Design the shelf that catches ash and embers below the fireplace door. Take the front face of the door frame's back plate as zero depth, and the centreline.

The frame's side flanges have their inner faces 423.5 mm either side and a 2 mm inside bend radius at the back. Below the lip they stand 42.5 mm forward. The shut door's front is at 52.5, and the fire's opening behind it reaches 319 mm either side. Between the screw heads under the door and the top of its handle there are 18.8 mm. The handle swings below the lip, and room air enters there, through an opening that ends 3 mm above the handle.

The latch rod, 16 mm across its sleeve, passes down through the lip 380 to the right, at a depth of 25.5. It swings out with the door, whose hinge is 760 to its left. An air lever below moves 23 mm either side of 180 right, and right means more air. The user should be able to read that.

No load but ash. 1,000 a year.

Embers fall close to the door, so the lip must reach past it. It is a flat piece of 4 mm S235, laser cut, welded into the frame and painted with it.

The front edge is an arc. It stands 75.5 mm forward in the middle, 23 mm beyond the door's face, and runs back to 45.5 mm at the ends, 3 mm beyond the frame's flanges below it. From 370 mm either side it lies behind the door's face, but at the ends of the fire's opening, 319 mm out, it is still 6 mm beyond. Each end has 0.75 mm of play, and the rear corners are chamfered 2 mm to clear the frame's bends.

The latch rod needs a way out as the door opens. A slot 26 mm wide, open to the front, clears its sleeve by more than 3 mm along the swing. The corners at its mouth are rounded to 6 mm.

Three holes of 4, 5 and 6 mm above the air lever grow towards the right and mark more air. They are cut with the outline and cannot wear off.

The part in CadQuery (millimetres):

```python
"""Ash lip.

Forward is -y, and y = 0 lies 2.5 mm in front of the front face of the frame's back plate.
"""

import cadquery as cq

FRAME_W = 851
FRAME_D = 43
FRAME_T = 2
FRAME_Y = 4.5
FOLD_PLAY = 0.75
FRAME_FACE = FRAME_Y - FRAME_T
LIP_T = 4
LIP_D = 73
LIP_NOTCH = 26
LIP_MARKS = [(168, 4), (177, 5), (187, 6)]  # growing holes mark more air
AXIS_X, AXIS_Y = 380, -23  # hinge pins on the left, lock rod on the right

x = FRAME_W / 2 - FRAME_T - FOLD_PLAY
lip = (
    cq.Workplane("XY")
    .moveTo(-x, -FRAME_D)
    .threePointArc((0, -LIP_D), (x, -FRAME_D))
    .lineTo(x, FRAME_FACE)
    .lineTo(-x, FRAME_FACE)
    .close()
    .extrude(LIP_T)
    .edges("|Z and >Y")
    .chamfer(FRAME_T)
)

# the lock rod swings out through this
notch = (
    cq.Workplane("XY")
    .center(AXIS_X + 1, AXIS_Y - LIP_NOTCH)
    .slot2D(3 * LIP_NOTCH, LIP_NOTCH, 90)
    .extrude(LIP_T)
)
lip = (
    lip.cut(notch)
    .edges("|Z")
    .edges(cq.selectors.BoxSelector((0, -LIP_D, -1), (x, -FRAME_D - 1, LIP_T + 1)))
    .fillet(6)
)

for mark_x, d in LIP_MARKS:
    lip = lip.pushPoints([(mark_x, 14 - LIP_D)]).circle(d / 2).cutBlind(LIP_T)

result = lip
```
